A removable hood seals on a boat's 2 mm ASA deck through a soft foam strip, 6 mm wide, squeezed from 3 to 2 mm. Where the strip crosses the boat, the deck is unsupported and sags away from it. Design the stiffener for that line.

Take the strip's middle as y = 0, forward positive, and the centreline as x = 0. The strip runs from x = -127 to 127 and pushes down with about 30 N in all. The hood's screws hold the deck up at x = ±95 (y = -9) and ±152 (y = 11); their nuts are 6 mm across and reach 11 mm below the deck's underside. The deck is cut away forward of y = 20. A switch body starts at x = -172, and cables pass 22 mm below the deck.

Damp air, up to 40 °C; 150 a year.

The deck has to stay straight between the screws at x = ±95, a 190 mm span, or the foam loses its squeeze. A strip of deck 60 mm wide and 2 mm thick has a second moment of only 40 mm⁴.

I stand a 2 mm ABS strip on edge under the foam's centreline and bond it to the deck. It is 18 mm deep, which clears the cables by 4 mm. With the deck as its flange the section reaches about 3,800 mm⁴, and 30 N spread along the strip bends it about 0.25 mm, a quarter of the foam's 1 mm squeeze.

At 320 mm long it runs past the outer screws and ends 12 mm short of the switch. Being thin, it also passes between the nuts without notches. It is laser-cut flat from sheet, with its corners rounded to 3 mm.

The part in CadQuery (millimetres):

```python
"""Deck beam. Stands on edge under the deck, and backs the hood's gasket where it crosses.

Drawn lying flat, centred on x = y = 0: x runs across the boat, y is the beam's depth and z its thickness.
"""

import cadquery as cq

WALL = 2
DECK_BEAM = (320, 18)
WEB_T = 3

size = (*DECK_BEAM, WALL)
radius = WEB_T

result = (
    cq.Workplane("XY")
    .box(*size, centered=(True, True, False))
    .edges("|Z")
    .fillet(radius)
)
```
